This part shields the four propellers of a small camera drone, forms its feet and encloses its electronics. We need 20,000 a year.

Datum: centre of the four rotors, on the ground; y runs to the tail, z up; mm.
- Propellers: 63 across, at x ±46.3, y ±38.2, blades between z 7.5 and 11.4.
- Main plate: underside at z 24, M2 screws at (±25.4, 0), 2.2 locating holes at (±12.9, 27).
- Tail board: underside at z 21, M2 at (±10, 49.5).
- Flight board, inside the bay: 39 square with cut corners, turned 45° about (0, 5.5), z 19.4 to 21; it reaches x ±21.6. Its USB tab, 10.4 wide, stands 6.6 out from one edge, to corners at (−20, −11.4) and (−12.7, −18.8).
- Camera cage: lugs at z 16.3, M2 at (±12.5, −50.5). Its body, 19.5 wide, reaches down between them to z 7.2; ahead of y −52.5 it stays above z 13.6 and widens to 27.4 at y −56.5.
- Tail pod: ears at z 19.5, M2 at (±14.2, 60). Its body, 22 wide, passes between them with its floor at z 13.3.
- Belly cover: against z 6, screwed on from below with 2 × 6 tapping screws at (±25.4, 0), (±12.5, −50.5) and (±10, 49.5); with its screws it reaches down to z 3.
- Motor leads, 1.1 thick, cross just under the plate at y −19 to −13 and 17 to 24.

Expect 25 N sideways on the rim and repeated servicing. Stay within 190 × 175.

One piece has to take bumps and hold everything in line, so I injection mould it in polycarbonate. The throats are 66.6 mm, which leaves 1.8 mm at the blade tips, with a 3 mm inlet radius. Rings run from z 6.5 to 13.2, past the tips on both sides.

A solid rim would sink and cool slowly, so a groove from below leaves walls of about 1.3 mm, tied by eight ribs in each ring. It runs on to the outer faces of the bay walls, rear posts and keels, which stay whole and close it, leaning so that the mould's steel leaves downward. Stopped about 10 mm short at both ends, it would leave the rim solid there, some 4 mm thick, to sink and set the cooling time. The waist bars between the rings, 3.6 × 4.2 mm, and the rear bar, 3 × 4.2 mm, would do the same if solid, so each waist bar has a groove from below, 1.2 wide and 2.8 deep, and the rear bar one 1 wide and as deep. Where rings, bars, keels and posts meet, knots up to about 4 mm thick remain for a few millimetres, and these still cool last. As a hoop, a ring sees 0.318 × 25 × 35.4 = 281 N mm on about 14 mm³, or 20 N/mm² against about 60.

The mould parts at z 9, and walls draft 1° from there. The bay walls lean in, so one core forms their inside; 2 mm notches pass the leads. Eight posts have seats for heat-set brass inserts, because screws come out often. Two 2.1 mm pegs locate the plate. Four feet on thin keels reach z 0, which keeps the belly screws 3 mm off the ground.

The part in build123d (millimetres):

```python
"""Guard."""

import functools
from math import asin, atan2, cos, degrees, hypot, radians, sin, sqrt, tan
from build123d import *

WHEELBASE, ARM_ANGLE = 120, 39.5
ROTOR_X, ROTOR_Y = WHEELBASE / 2 * cos(radians(ARM_ANGLE)), WHEELBASE / 2 * sin(radians(ARM_ANGLE))
ROTORS = {"front left": (1, -1), "front right": (-1, -1), "rear right": (-1, 1), "rear left": (1, 1)}
SIDES = (1, -1)
DRAFT = 1
M2_CLEAR = 2.2
M2_PILOT = 1.7
INSERT_KNURL_D = 3
INSERT_D = 2.65
INSERT_HOLE = 5
PLATE_T, PLATE_TOP = 2, 26
PLATE_Z = PLATE_TOP - PLATE_T
TAIL_END = 54.6
SIDE_POST = (25.4, 0)
FRONT_POST = (12.5, -50.5)
TAIL_BOSS = (10, 49.5)
REAR_POST = (14.2, 60)
PEG, PEG_D, PEG_H = (12.9, 27), 2.1, 1.7  # two pegs of the guard locate the plate
RING_R, THROAT_R, INLET_R, CHANNEL_ARC, CHANNEL_CELLS, CHANNEL_RIB = 38.2, 33.3, 3, 279, 9, 1.1
RING_Z, BAND_Z, RING_TOP, GUARD_WALL, RIM_FILLET = 6.5, 9, 13.2, 1.4, 1
WAIST_R, WAIST_BAR, BUMPER_Y, BUMPER_ANGLE, BUMPER_BAR, REAR_BAR_Y, REAR_BAR = 18, 3.6, -81.5, 15.5, 2.6, 64.5, 3
WAIST_X = ROTOR_X + sqrt((RING_R + WAIST_R) ** 2 - ROTOR_Y ** 2)  # the waist bars curve about (±WAIST_X, 0)
WAIST_GROOVE, WAIST_GROOVE_ANGLE, REAR_GROOVE, GROOVE_STOP = 1.2, 20, 1, 0.1  # the last: what closes a ring's groove stands out by this at the top
BAY_H, BAY_R, BAY_X, BAY_ANGLE, TAIL_FLARE = 18, 33.5, 28.4, 31.7, 9
BAY_Z = PLATE_Z - BAY_H
POST_R, FRONT_POST_TOP, TAIL_BOSS_TOP, REAR_POST_TOP = 2.6, 16.3, 21, 19.5
TAIL_BOSS_R, REAR_POST_W, REAR_POST_BEVEL = 3, 5.6, 1.4
POSTS = ((SIDE_POST, PLATE_Z), (FRONT_POST, FRONT_POST_TOP), (TAIL_BOSS, TAIL_BOSS_TOP), (REAR_POST, REAR_POST_TOP))
WIRE_NOTCHES, WIRE_NOTCH_H = ((-19.5, -13), (16.5, 24.5)), 2
KEEL_X, KEEL_T = 14.7, 1.5
FRONT_KEEL = [(-52.5, 12.6), (-77, 12.6), (-77, 9), (-72.5, 5.3), (-62.6, 5.3), (-60.5, 0), (-57.5, 0), (-54, 4), (-53.4, 6.5), (-52.5, 7)]
REAR_KEEL = [(53.4, 12), (63, 12), (63, 6), (60.5, 0), (57.5, 0), (54, 4), (53.4, 6.5)]


def both(half):
    """A closed outline from its +x half."""
    return [*half, *[(-x, y) for x, y in reversed(half) if x]]


def pair(spot):
    return [(s * spot[0], spot[1]) for s in SIDES]


def nearest(shapes, spots):
    """For each spot, the vertex that lies closest to it."""
    return [min(shapes, key=lambda v: hypot(v.X - x, v.Y - y)) for x, y in spots]


def outline(points, radius=0):
    with BuildSketch(mode=Mode.PRIVATE) as sketch:
        area = sum(a[0] * b[1] - a[1] * b[0] for a, b in zip(points, [*points[1:], points[0]]))
        Polygon(*(points if area > 0 else points[::-1]), align=None)
        if radius:
            fillet(sketch.vertices(), radius)
    return sketch.sketch


def across(points, x0, x1, radius=0):
    """A side profile (y, z), run from x0 to x1."""
    return Solid.extrude(Plane.YZ.offset(x0) * outline(points, radius).face(), (x1 - x0, 0, 0))


def tapered(sketch, z0, z1, angle=DRAFT):
    """A plan at z0, drawn up or down to z1 and narrowing on the way."""
    face = (Plane.XY.offset(z0) * sketch).face()
    body = Solid.extrude(face, (0, 0, z1 - z0))
    walls = [f for f in body.faces() if abs(f.normal_at().Z) < 0.5]
    return body.draft(walls, Plane((0, 0, z0), z_dir=(0, 0, z1 - z0)), angle)


def turned(points):
    """A profile (r, z), revolved about Z."""
    return Solid.revolve(Plane.XZ * outline(points).face(), 360, Axis.Z)


ROTOR_SPOTS = [(sx * ROTOR_X, sy * ROTOR_Y) for sx, sy in ROTORS.values()]
UP = (Align.CENTER, Align.CENTER, Align.MIN)
DOWN = (Align.CENTER, Align.CENTER, Align.MAX)


def bay_plan(inset, front, rear):
    """The electronics bay: along the four ducts, and straight out to the side posts."""
    r, a, flare = BAY_R + inset, radians(BAY_ANGLE), radians(TAIL_FLARE)
    duct = lambda turn, sy: (ROTOR_X - r * cos(turn), sy * (ROTOR_Y - r * sin(turn)))
    start = asin((ROTOR_Y + front) / r)
    post_y = duct(a, 1)[1] - (BAY_X - inset - duct(a, 1)[0]) / tan(a)
    end = (duct(-flare, 1)[0] + (rear - duct(-flare, 1)[1]) * tan(flare), rear)
    with BuildSketch(mode=Mode.PRIVATE) as plan:
        with BuildLine():
            ThreePointArc(duct(start, -1), duct((start + a) / 2, -1), duct(a, -1))
            Polyline(duct(a, -1), (BAY_X - inset, -post_y), (BAY_X - inset, post_y), duct(a, 1))
            ThreePointArc(duct(a, 1), duct(a / 2, 1), duct(-flare, 1))
            Line(duct(-flare, 1), end)
            mirror(about=Plane.YZ)
            Line(*pair(duct(start, -1)))
            Line(*pair(end))
        make_face()
    return plan.sketch


def wall_crest():
    """The top of the bay walls seen from the side, with a notch for each motor's leads."""
    low, notch = PLATE_Z - WIRE_NOTCH_H, []
    for y0, y1 in WIRE_NOTCHES:
        notch += [(y0 - 0.3, PLATE_Z), (y0, low), (y1, low), (y1 + 0.3, PLATE_Z)]
    return [(-55, FRONT_POST_TOP), (-47.5, FRONT_POST_TOP), (-41, 19.5), (-30, 20), (-26, PLATE_Z), *notch,
            (TAIL_END + 1, PLATE_Z), (TAIL_END + 2.2, REAR_POST_TOP), (66, REAR_POST_TOP)]


def band_plan():
    """Rings, waists, bumper and rear bar, with the windows between them."""
    waist_end = (ROTOR_X + (WAIST_X - ROTOR_X) * RING_R / (RING_R + WAIST_R), ROTOR_Y * WAIST_R / (RING_R + WAIST_R))
    slope = tan(radians(BUMPER_ANGLE))
    bumper = lambda inset: [(0, BUMPER_Y + inset), (ROTOR_X, BUMPER_Y + inset + slope * ROTOR_X)]
    with BuildSketch(mode=Mode.PRIVATE) as rings:
        for x, y in ROTOR_SPOTS:
            with Locations(Location((x, y), -90 if y > 0 else 90)):
                Circle(RING_R)
        Rectangle(2 * ROTOR_X + 13, 2 * ROTOR_Y)
    with BuildSketch(mode=Mode.PRIVATE) as plan:
        add(outline(both([*bumper(0), (ROTOR_X, REAR_BAR_Y), (0, REAR_BAR_Y)][:-1])))
        add(rings.sketch)
        Rectangle(2 * waist_end[0], 2 * waist_end[1] + 8)
        with Locations(pair((WAIST_X, 0))):
            Circle(WAIST_R, mode=Mode.SUBTRACT)
        fillet(nearest(plan.vertices(), pair((29, -73))), 18)
        fillet(nearest(plan.vertices(), pair((19, REAR_BAR_Y))), 10)
        fillet(nearest(plan.vertices(), [(0, BUMPER_Y)]), 8)
        with BuildSketch(mode=Mode.PRIVATE) as windows:
            Rectangle(2 * waist_end[0], 2 * waist_end[1] + 8)
            Rectangle(2 * BAY_X - 1, 2 * ROTOR_Y, mode=Mode.SUBTRACT)
            add(outline(both([*bumper(BUMPER_BAR), (ROTOR_X, -ROTOR_Y)])))
            with Locations(pair((WAIST_X, 0))):
                Circle(WAIST_R + WAIST_BAR, mode=Mode.SUBTRACT)
            with Locations(ROTOR_SPOTS):
                Circle(RING_R, mode=Mode.SUBTRACT)
            fillet(nearest(windows.vertices(), pair((ROTOR_X - 2, 0))), 1)
            fillet([v for v in windows.vertices() if abs(v.X) > ROTOR_X or BAY_X - 1 < abs(v.X) < BAY_X or v.Y < -60 and abs(v.X) > 1], 0.6)
            fillet(nearest(windows.vertices(), [(0, BUMPER_Y)]), 5)
        add(windows.sketch, mode=Mode.SUBTRACT)
    return plan.sketch


def ring_channel(x, y):
    """The groove under the free part of a ring, which keeps its walls even, with ribs that tie the two walls"""
    inner, outer, top = THROAT_R + GUARD_WALL, RING_R - 1.25, RING_TOP - GUARD_WALL
    with BuildPart(mode=Mode.PRIVATE) as channel:
        with BuildSketch(Plane.XZ):
            with BuildLine():
                Polyline((inner + 0.15, top - 1.3), (inner, RING_Z - 1), (outer + 0.15, RING_Z - 1), (outer, top - 0.4), (outer - 0.4, top))
                RadiusArc((outer - 0.4, top), (inner + 0.15, top - 1.3), -1.7)
            make_face()
        revolve(axis=Axis.Z, revolution_arc=CHANNEL_ARC)
        cell = CHANNEL_ARC / CHANNEL_CELLS
        with PolarLocations((inner + outer) / 2, CHANNEL_CELLS - 1, cell, CHANNEL_ARC - cell):
            add(tapered(outline(both([(3, -CHANNEL_RIB / 2), (3, CHANNEL_RIB / 2)])), top + 0.5, RING_Z - 1.5, DRAFT / 2), mode=Mode.SUBTRACT)
    return Location((x, y, 0), degrees(atan2(y * 0.22, x)) - CHANNEL_ARC / 2) * channel.part


def bar_grooves():
    """The grooves under the waist bars and the rear bar, as high as those of the rings."""
    top, middle, a = RING_TOP - GUARD_WALL, WAIST_R + WAIST_BAR / 2, radians(WAIST_GROOVE_ANGLE)
    inner, outer = middle - WAIST_GROOVE / 2, middle + WAIST_GROOVE / 2
    at = lambda r, turn: (r * cos(turn), r * sin(turn))
    with BuildSketch(mode=Mode.PRIVATE) as waist:
        with BuildLine():
            ThreePointArc(at(inner, -a), at(inner, 0), at(inner, a))
            Line(at(inner, a), at(outer, a))
            ThreePointArc(at(outer, a), at(outer, 0), at(outer, -a))
            Line(at(outer, -a), at(inner, -a))
        make_face()
    end, y = REAR_POST[0] - REAR_POST_W / 2, REAR_BAR_Y - REAR_BAR / 2
    with BuildPart(mode=Mode.PRIVATE) as grooves:
        with Locations([Location((s * WAIST_X, 0, 0), 90 + s * 90) for s in SIDES]):
            add(tapered(waist.sketch, BAND_Z - 0.5, top))
        add(tapered(outline(both([(end, y - REAR_GROOVE / 2), (end, y + REAR_GROOVE / 2)])), BAND_Z - 0.5, top))
    return grooves.part


def keel(profile, x):
    """A rib with a landing foot, drafted both ways from the parting."""
    with BuildSketch(mode=Mode.PRIVATE) as strip:
        with Locations((x, 0)):
            Rectangle(KEEL_T, 180)
    blade = tapered(strip.sketch, BAND_Z, RING_TOP) + tapered(strip.sketch, BAND_Z, -1)
    return blade & across(profile, x - 2, x + 2)


def bevelled(half_x, half_y):
    """The plan of a rear post, and of the ears that lie on the two."""
    c = REAR_POST_BEVEL
    return outline(both([(half_x - c, -half_y), (half_x, c - half_y), (half_x, half_y - c), (half_x - c, half_y)]), 0.6)


@functools.cache
def make_guard():
    """Smoke PC, parted at the lower edge of the rim band."""
    front, rear, lean = FRONT_POST[1], REAR_BAR_Y - REAR_BAR, tan(radians(DRAFT))
    with BuildPart() as guard:
        add(tapered(band_plan(), BAND_Z, RING_TOP))
        fillet(guard.faces().sort_by(Axis.Z)[-1].outer_wire().edges(), RIM_FILLET)
        fillet([e for w in guard.faces().sort_by(Axis.Z)[-1].inner_wires() for e in w.edges()], RIM_FILLET / 2)
        with BuildPart(mode=Mode.PRIVATE) as duct:
            with BuildSketch(Plane.XZ):
                with BuildLine():
                    throat, lip = (THROAT_R + 0.03, RING_TOP - INLET_R + 0.1), (THROAT_R + INLET_R - 0.2, RING_TOP + 0.05)
                    Polyline(lip, (0, lip[1]), (0, RING_Z - 1), (THROAT_R + 0.1, RING_Z - 1), (THROAT_R, BAND_Z), throat)
                    RadiusArc(throat, lip, INLET_R)
                make_face()
            revolve(axis=Axis.Z)
        with Locations(ROTOR_SPOTS):
            with Locations((0, 0, RING_Z)):
                Cylinder(THROAT_R + 2, BAND_Z - RING_Z, align=UP)
            add(duct.part, mode=Mode.SUBTRACT)
        with BuildPart(mode=Mode.SUBTRACT):
            add([ring_channel(x, y) for x, y in ROTOR_SPOTS])
            # the bay walls, keels and rear posts close the grooves, leaning so that the mould's steel leaves downward
            keel_face = KEEL_X + KEEL_T / 2 + GROOVE_STOP
            for plan in (bay_plan(-GROOVE_STOP, front, REAR_POST[1]),
                         outline(both([(keel_face, -90), (keel_face, 90)])),
                         Pos(0, REAR_POST[1], 0) * bevelled(REAR_POST[0] + REAR_POST_W / 2 + GROOVE_STOP, REAR_POST_W / 2 + GROOVE_STOP)):
                add(tapered(plan, RING_TOP, RING_Z - 1.5), mode=Mode.SUBTRACT)
            add(bar_grooves())
        # bay walls, leaning in so that the core forms their whole inside
        with BuildPart():
            add(tapered(bay_plan(0, front, REAR_POST[1]), BAND_Z, PLATE_Z + 1))
            add(tapered(bay_plan(0, front, REAR_POST[1] - 7), BAND_Z, BAY_Z))
            add(across([*wall_crest(), (66, 30), (-55, 30)], -40, 40), mode=Mode.SUBTRACT)
        add(tapered(bay_plan(GUARD_WALL, front - 0.5, rear), BAY_Z - 0.5, PLATE_Z + 1), mode=Mode.SUBTRACT)
        for spot, r, top in ((SIDE_POST, POST_R + 0.1, PLATE_Z), (TAIL_BOSS, TAIL_BOSS_R, TAIL_BOSS_TOP), (PEG, PEG_D / 2 + 0.2, PLATE_Z)):  # inside the bay
            with Locations([(x, y, BAY_Z) for x, y in pair(spot)]):
                Cone(r - lean * (top - BAY_Z), r, top - BAY_Z, align=UP)
        with Locations([(x, y, PLATE_Z) for x, y in pair(PEG)]):
            add(turned([(0, 0), (PEG_D / 2, 0), (PEG_D / 2 - 0.02, PEG_H - 0.4), (PEG_D / 2 - 0.4, PEG_H), (0, PEG_H)]))
        with Locations([(s * (TAIL_BOSS[0] + TAIL_BOSS_R - 0.4), TAIL_BOSS[1], 0) for s in SIDES]):  # ties each tail boss to its wall
            add(tapered(outline([(-0.9, -1.6), (0.9, -1.6), (0.9, 1.6), (-0.9, 1.6)]), TAIL_BOSS_TOP, BAY_Z))
        with Locations(pair(FRONT_POST)):
            add(turned([(0, BAY_Z), (POST_R - 0.06, BAY_Z), (POST_R, BAND_Z), (POST_R - 0.6 * lean * (FRONT_POST_TOP - BAND_Z), FRONT_POST_TOP), (0, FRONT_POST_TOP)]))
        with Locations(pair(REAR_POST)):
            for end in (RING_Z, REAR_POST_TOP):
                add(tapered(bevelled(REAR_POST_W / 2, REAR_POST_W / 2), BAND_Z, end))
        for s in SIDES:
            add(keel(FRONT_KEEL, s * KEEL_X))
            add(keel(REAR_KEEL, s * KEEL_X))  # rear feet
        # insert seats above, and pilots for the belly cover's screws below
        for spot, top in POSTS:
            with Locations([(x, y, top) for x, y in pair(spot)]):
                add(turned([(0, 0), (INSERT_KNURL_D / 2, 0), (INSERT_D / 2 + 0.02, -0.3), (INSERT_D / 2 - 0.03, -INSERT_HOLE), (0, -INSERT_HOLE)]), mode=Mode.SUBTRACT)
                if spot is REAR_POST:
                    Cone(M2_PILOT / 2, M2_CLEAR / 2, top - BAND_Z, align=DOWN, mode=Mode.SUBTRACT)
                else:
                    Cone(M2_PILOT / 2, M2_PILOT / 2 - 0.6 * lean * (top - BAY_Z), top - BAY_Z, align=DOWN, mode=Mode.SUBTRACT)
    return guard.part


result = make_guard()
```
